In a robot's wheel unit two 6204 ball bearings sit 10 mm apart in a 47 mm bore, and something must keep their outer rings at that distance and pass on up to 267 N of side force from one to the other. A 26 mm sleeve turns with the axle between the inner rings, and is 10 mm long too. The space is greased and sealed, and 400 are needed a year.

A plain ring does it, turned and parted from 6061 tube and then faced to length. The length is the size that counts: it must match the inner sleeve's 10 mm, or the inner and outer rings would sit out of step and load the balls sideways.

The outside is 46.8 mm, so the ring slides into the 47 mm bore by hand and still lies centred. The 41 mm bore keeps it on the outer rings alone and leaves 7.5 mm to the turning sleeve. That makes a wall of 2.9 mm. Between its inner 0.3 mm chamfer and the bearing's 1 mm rounded corner, the faces meet over about 230 mm², so 267 N presses with about 1.2 MPa and aluminium is ample.

CAD program (FreeCAD, mm):

```python
"""Wheel spacer."""

import FreeCAD as App
import Part
from FreeCAD import Vector

WHEEL_BEARING = (20, 47, 14)
WHEEL_BEARING_Z = (8, 32)


def sleeve(bore, d, length, edge=0.5):
    tube = Part.makeCylinder(d / 2, length).cut(Part.makeCylinder(bore / 2, length))
    rims = [e for e in tube.Edges if isinstance(e.Curve, Part.Circle)]
    return tube.makeChamfer(edge, rims)


piece = sleeve(41, WHEEL_BEARING[1] - 0.2, WHEEL_BEARING_Z[1] - WHEEL_BEARING_Z[0] - WHEEL_BEARING[2], 0.3)

result = piece
Part.show(result)
```
